The base carries the first joint of a six-axis arm and houses its controller. Positions are from the joint's upright axis and the top of the 25.4 mm steel floor plate on which the base stands: four M8 foot screws at x -80 and 120, y ±100; a reducer ring 110 mm across, seated at height 248 with a 68 mm pilot and twelve M4 on a 102 mm circle; and a turning shoulder, 150 mm across, from height 262. A dog 34.8 mm long and two buffers of 78 mm, 11.5 mm high, lie at radius 63.5 in the top face. The controller slides in from the rear behind a 180 × 215 mm panel with ten M4 screws at x 173, and presses a 55 W heat pad against the front at radius 77.5. A 194 mm lid with six M4 on 182 mm closes the underside, through which the wiring is reached. The arm's cable passes the deck in a sleeve, whose head is 31.85 mm across and 3 mm high. The controller's carrier, a 3 mm plate on edge at y 10 to 13, runs between two ribs under the roof, and its earth lead is screwed to the floor inside with an M4 at x 120, y -45. The joint brings 204 N m of twist and 255 N m of tilt, and at the end of its travel it drives the dog against a buffer with 4.5 kN, which is 286 N m of twist; 1,500 are needed a year.

The part is a box open at the rear and bottom, with precise seats. Welding it from plate would take too much labour at 1,500 a year, so it is a gravity die casting in A356. One sand core, held through both openings, forms the room.

The side walls are 12 mm and the roof 6 mm. The deck under the reducer is 12 mm thick, so each M4 has a full thread. Tilting pulls the worst of them with 4 × 255 / (12 × 0.102) = 833 N.

The foot is 17 mm thick and relieved by 3 mm, so it stands on four milled pads near the screws. Tilting across a diagonal loads the worst M8 with 255 / 0.283 = 901 N. The front wall thickens to about 15 mm inside and is bored to 155 mm there, which gives the heat pad a true round face. An arc groove, 13 mm deep, holds the dog and buffers. At the end of travel a buffer, 8.5 mm wide, presses on the groove's end with 4,500 / (8.5 × 11.5) = 46 MPa, about half of what A356 yields at even as cast.

CAD program (CadQuery, mm):

```python
"""Base."""

import math
import cadquery as cq

PITCH = {4: 0.7}
WALL = 6
LEAD_IN = 0.5
BULKHEAD = 12  # wall that carries a reducer's outer ring
THICK_SHEET = 3.04
ACCESSORY_PITCH, ACCESSORY_DEPTH = 20, 7  # pairs of M4 threads for the user's brackets


def circle(pcd, count, start=0):
    return [polar(pcd / 2, start + 360 * k / count) for k in range(count)]


def polar(radius, angle):
    return radius * math.cos(math.radians(angle)), radius * math.sin(math.radians(angle))


def plane(origin, x_dir, z_dir):
    return cq.Workplane(cq.Plane(origin, x_dir, z_dir))


X, Y, Z = (1, 0, 0), (0, 1, 0), (0, 0, 1)
ACCESSORY_PAIR = [(-ACCESSORY_PITCH / 2, 0), (ACCESSORY_PITCH / 2, 0)]
REDUCER_OD, REDUCER_SEAT, REDUCER_BORE = 110, 36, 29
RING_PCD, RING_SCREWS, RING_SCREW = 102, 12, 4
PILOT_D, PILOT_H = 68, 5
HUB_SCREWS = 12
HUB_START = 24
SLEEVE_HEAD_L = 3
SLEEVE_FLANGE_ROOM = 1.5
J1_STOP_R, J1_GROOVE_W, J1_GROOVE_DEPTH = 63.5, 11, 13
J1_BUFFER_L = 78
SPRING_PIN_D = 3
SPRING_PIN_IN = 5
DOG_L = 24  # between the centres of the dog's round ends
NOTCH_W, NOTCH_IN, NOTCH_L = 3.175, 2, 5  # zero marks: a gauge blade drops into the notches of both links
FOOT_BOLTS = [(x, y) for x in (-80, 120) for y in (-100, 100)]
FOOT_FRONT, FOOT_HALF, FOOT_T, FOOT_RELIEF, FOOT_HOLE = -103, 117, 17, 3, 10
FOOT_PADS = [(x, y) for x in (-73, 135) for y in (-94, 91)]
FOOT_REAR, FOOT_CORNER = 175, 10
FRONT_SEAT, REAR_SEAT_W = (-91, -54, 90), 20  # the bolts' seats run out to the foot's edge: x of both sides and y of the inner end, and width
DATUM_X, DATUM_Y, DATUM_L, DATUM_SLOPE = -110, 120, 98, 0.6
BASE_R, BASE_REAR, BASE_H, BASE_DRAFT = 93, 173, 222, 0.6
BASE_WALL, PANEL_CHAMFER = 12, 0.5
NECK_R, NECK_TOP = 75, 260
HATCH_D, HATCH_COVER_D, HATCH_PCD, HATCH_Z = 155, 194, 182, 6
PANEL_SCREWS = [(0, 214), (0, 9)] + [(s * y, z) for s in (-1, 1) for y, z in ((80, 210), (85, 149), (85, 79), (85, 9))]
PANEL = plane((BASE_REAR, 0, 0), Y, X)
CARRIER_Y, CARRIER_GROOVE = 10, 5
EARTH_SEAT = (120, -45)
FRAME_EARTH, FRAME_EARTH_D = (157, -108), 13
SIDE_EARTH = plane((FRAME_EARTH[0], -DATUM_Y, 9), X, (0, -1, 0))
BASE_PADS = [plane((50, side * (BASE_R + 0.6), 55), Z, (0, side, 0)) for side in (-1, 1)]
HEAT_LAND_HALF, HEAT_LAND_TOP = 22, 110  # a land inside the front, milled with the hatch's bore, takes the controller's heat: degrees each way, and z
J1_HUB_Z = 284


def level(z):
    return cq.Workplane("XY", origin=(0, 0, z))


def block(xs, ys, zs):
    size = [abs(b - a) for a, b in (xs, ys, zs)]
    return cq.Workplane("XY").box(*size, centered=False).translate((min(xs), min(ys), min(zs)))


def turned(profile):
    """A profile of radii and heights, revolved about Z."""
    return cq.Workplane("XZ").polyline(profile).close().revolve(360, (0, 0, 0), (0, 1, 0))


def bore(z, steps):
    """A stepped bore down from z; each fit has a lead-in."""
    profile, top = [(0, z)], 0
    for d, depth, fit in steps:
        profile += [(d / 2 + LEAD_IN, z - top), (d / 2, z - top - LEAD_IN)] if fit else [(d / 2, z - top)]
        profile.append((d / 2, z - depth))
        top = depth
    return turned(profile + [(0, z - top)])


def drill(at, points, d, depth, kind):
    """Holes below their plane. A blind thread's core hole goes four pitches deeper."""
    tools = at.pushPoints(points).circle(d / 2).extrude(-depth)
    if kind == "tap":
        core = at.pushPoints(points).circle((d - PITCH[d]) / 2).extrude(-depth - 4 * PITCH[d])
        tools = tools.union(core)
    return tools


def ring_bore(mouth):
    """Steps of the seat of a reducer's outer ring, from a face that lies mouth above it: recess, pilot, the sleeve's seat and the cable way."""
    pilot_end = mouth + PILOT_H + SLEEVE_FLANGE_ROOM
    return [  # diameter, depth below the face, and whether it is a fit
        (REDUCER_OD + 1, mouth, False), (PILOT_D, pilot_end, True),
        (REDUCER_BORE + 3, pilot_end + SLEEVE_HEAD_L, True), (REDUCER_BORE - 2, mouth + BULKHEAD + 1, False)]


def stop_groove(at, radius, start, sweep, width, depth):
    half = width / 2
    inner, outer = radius - half, radius + half
    middle, end = start + sweep / 2, start + sweep

    def tip(angle, way):
        (x, y), (dx, dy) = polar(radius, angle), polar(half, angle + way)
        return x + dx, y + dy

    return (
        at.moveTo(*polar(outer, start))
        .threePointArc(polar(outer, middle), polar(outer, end))
        .threePointArc(tip(end, 90), polar(inner, end))
        .threePointArc(polar(inner, middle), polar(inner, start))
        .threePointArc(tip(start, -90), polar(outer, start))
        .close()
        .extrude(-depth)
    )


def accessory_pad(at):
    grow = 2 * 4 * math.tan(math.radians(10))
    return (
        at.workplane(offset=-4).slot2D(ACCESSORY_PITCH + 10 + grow, 10 + grow)
        .workplane(offset=4).slot2D(ACCESSORY_PITCH + 10, 10)
        .loft(ruled=True)
    )


HATCH = plane((0, 0, 0), X, (0, 0, -1))
BOLT_RECESS = (100, 140, FOOT_T, 55)  # x and z of the flats beside the rear bolts
NECK = level(NECK_TOP)
DOG_ANGLE = 180
DOG_SWEEP = math.degrees((DOG_L + 2 * J1_BUFFER_L) / J1_STOP_R)
DOG_START = DOG_ANGLE - DOG_SWEEP / 2
RING_POINTS = circle(RING_PCD, RING_SCREWS, 180 / RING_SCREWS + 180 / HUB_SCREWS - HUB_START)
BUFFER_POINTS = [polar(J1_STOP_R, DOG_START + k * DOG_SWEEP) for k in (0, 1)]
BASE_HOLES = [  # plane, points, diameter, depth, and kind: drill, flat, tap, or tap through
    (level(J1_HUB_Z - REDUCER_SEAT), RING_POINTS, RING_SCREW, BULKHEAD + 1, "tap through"),
    (level(NECK_TOP - J1_GROOVE_DEPTH), BUFFER_POINTS, SPRING_PIN_D, SPRING_PIN_IN, "flat"),
    (HATCH, [(FRAME_EARTH[0], -FRAME_EARTH[1])], 5, FOOT_T, "tap through"),
    (HATCH.workplane(offset=-FOOT_RELIEF), [(EARTH_SEAT[0], -EARTH_SEAT[1])], 4, BASE_WALL - FOOT_RELIEF, "tap through"),
    (HATCH, FOOT_BOLTS, FOOT_HOLE, FOOT_T, "drill"), (HATCH, [(-65, -105), (-65, 105)], 6, FOOT_T, "drill"),
    (HATCH.workplane(offset=-HATCH_Z), circle(HATCH_PCD, 6), 4, 8, "tap"), (PANEL, PANEL_SCREWS, 4, 9.5, "tap"),
    (SIDE_EARTH, [(0, 0)], 4, 5, "tap"), *((pad, ACCESSORY_PAIR, 4, ACCESSORY_DEPTH, "tap") for pad in BASE_PADS)]


def base_plan(z, wall, rear):
    r = BASE_R - wall
    return (
        level(z).moveTo(0, -r).lineTo(rear, -r).lineTo(rear, r).lineTo(0, r)
        .threePointArc((-r, 0), (0, -r)).close()
    )


def base_outside():
    base = base_plan(FOOT_T, 0, BASE_REAR + 30).extrude(BASE_H - FOOT_T, taper=BASE_DRAFT)
    base = base.edges(">Z").chamfer(7)
    base = (
        base.edges()
        .filter(lambda e: abs(e.startPoint().z - e.endPoint().z) < 0.01 and e.Center().z > FOOT_T + 1)
        .fillet(8)
    )

    # foot
    length, width = BASE_REAR - FOOT_FRONT + 60, DATUM_Y + FOOT_HALF
    outline = cq.Sketch().rect(length, width).vertices().fillet(FOOT_CORNER)
    foot = (
        cq.Workplane("XY", origin=(FOOT_FRONT + length / 2, width / 2 - DATUM_Y, FOOT_RELIEF))
        .placeSketch(outline)
        .extrude(FOOT_T - FOOT_RELIEF, taper=2)
    )
    base = base.union(foot)

    # neck
    base = base.union(cq.Workplane(obj=cq.Solid.makeCone(
        NECK_R + 0.8, NECK_R, NECK_TOP + 2 - BASE_H, cq.Vector(0, 0, BASE_H), cq.Vector(0, 0, 1))))
    base = (
        base.edges("%CIRCLE")
        .filter(lambda e: abs(e.radius() - NECK_R - 0.8) < 0.01)
        .fillet(6)
    )
    base = base.edges(cq.selectors.BoxSelector(
        (-BASE_R - 1, -BASE_R - 1, FOOT_T - 1), (BASE_REAR + 31, BASE_R + 1, FOOT_T + 1), boundingbox=True)).fillet(7)
    base = base.cut(block((FOOT_REAR, 500), (-300, 300), (-100, 400)))
    base = base.faces(">X").edges("<Y or >Y").fillet(FOOT_CORNER)

    # datum edges
    half = DATUM_L / 2
    wide = half + DATUM_SLOPE * 10
    for at in (plane((DATUM_X, 0, FOOT_RELIEF), Y, Z), plane((0, DATUM_Y, FOOT_RELIEF), X, Z)):
        edge = at.polyline([(wide, -10), (half, 0), (-half, 0), (-wide, -10)]).close()
        base = base.union(edge.extrude(FOOT_T - FOOT_RELIEF - 1))

    # four pads
    front_pads = (
        cq.Sketch().push(FOOT_PADS[:2]).rect(58, 50).reset().vertices().fillet(9).reset()
        .rect(HATCH_COVER_D + 8, HATCH_COVER_D + 8, angle=45, mode="s")
    )
    rear_pads = cq.Sketch().push(FOOT_PADS[2:]).rect(78, 50).reset().vertices().fillet(9).reset()
    for sketch in (front_pads, rear_pads):
        pads = cq.Workplane("XY").placeSketch(sketch).extrude(FOOT_RELIEF, taper=5)
        base = base.union(pads.mirror("XY").translate((0, 0, FOOT_RELIEF)))

    # seats of the bolts and of the earth tag
    front, rear, inner = FRONT_SEAT
    seat = level(FOOT_T - 1)
    base = base.cut(
        seat.pushPoints([((front + rear) / 2, side * (inner + 20)) for side in (-1, 1)])
        .rect(rear - front, 40).extrude(1).edges("|Z").fillet(6)
    )
    base = base.cut(
        seat.pushPoints([(FOOT_BOLTS[2][0], side * (BASE_R + 18.5)) for side in (-1, 1)])
        .slot2D(40, REAR_SEAT_W, 90).extrude(1)
    )
    base = base.cut(
        seat.pushPoints([(FRAME_EARTH[0], FRAME_EARTH[1] - 10)])
        .slot2D(20 + FRAME_EARTH_D, FRAME_EARTH_D, 90).extrude(1)
    )

    for pad in BASE_PADS:
        base = base.union(accessory_pad(pad))
    base = base.cut(block((BASE_REAR, 500), (-300, 300), (-100, 400)))
    # cast in, so that facing leaves no square edge
    base = base.faces(">X").edges().filter(lambda e: e.Center().z > FOOT_T - 0.1).chamfer(PANEL_CHAMFER)
    return base.cut(block((-300, 300), (-300, 300), (NECK_TOP, 400)))


def base_room():
    roof = BASE_H - WALL
    room = base_plan(BASE_WALL, BASE_WALL, BASE_REAR + 30).extrude(roof - BASE_WALL, taper=BASE_DRAFT)
    room = room.edges(">Z").fillet(8)
    room = room.edges("<Z").fillet(3)
    # under the reducer's deck
    room = room.union(turned([(0, roof - 1), (NECK_R - 7, roof - 1), (NECK_R - 7, 230), (NECK_R - 13, 236), (0, 236)]))
    half = polar(HATCH_D / 2, HEAT_LAND_HALF)[1]
    room = room.cut(block((-BASE_R, 0), (-half, half), (0, HEAT_LAND_TOP)))
    room = room.union(level(-5).circle(HATCH_D / 2).extrude(HEAT_LAND_TOP + 6))
    # bosses of the panel's screws, each run toward the wall that carries it
    width, reach = 12, 14
    for y, z in PANEL_SCREWS:
        way = 90 if z > 200 else 270 if z < 20 else 0 if y > 0 else 180
        dy, dz = polar(reach / 2, way)
        lug = PANEL.workplane(offset=4).pushPoints([(y + dy, z + dz)]).slot2D(reach + width, width, way)
        room = room.cut(lug.extrude(-20))
    for side in (-1, 1):  # ribs of the carrier's groove
        y = CARRIER_Y + THICK_SHEET / 2 + side * CARRIER_GROOVE / 2
        room = room.cut(block((NECK_R, BASE_REAR - 18), (y, y + side * 5), (roof - 7, roof + 1)))
    return room


def bolt_recess(side):
    """Room for a rear bolt's washer and key."""
    front, rear, low, high = BOLT_RECESS
    recess = block((front, rear), (side * (BASE_R - 2), side * (DATUM_Y + 20)), (low, high))
    return recess.edges("|Z").fillet(6)


base = base_outside().cut(base_room())
for side in (-1, 1):
    base = base.cut(bolt_recess(side))
base = base.cut(bore(NECK_TOP, ring_bore(NECK_TOP - J1_HUB_Z + REDUCER_SEAT)))
base = base.cut(level(0).circle((HATCH_COVER_D + 3) / 2).extrude(HATCH_Z))
base = base.cut(stop_groove(NECK, J1_STOP_R, DOG_START, DOG_SWEEP, J1_GROOVE_W, J1_GROOVE_DEPTH))
base = base.cut(NECK.pushPoints([(0, NECK_R + 5 - NOTCH_IN)]).slot2D(10, NOTCH_W, 90).extrude(-NOTCH_L))
for holes in BASE_HOLES:
    base = base.cut(drill(*holes))

result = base
```
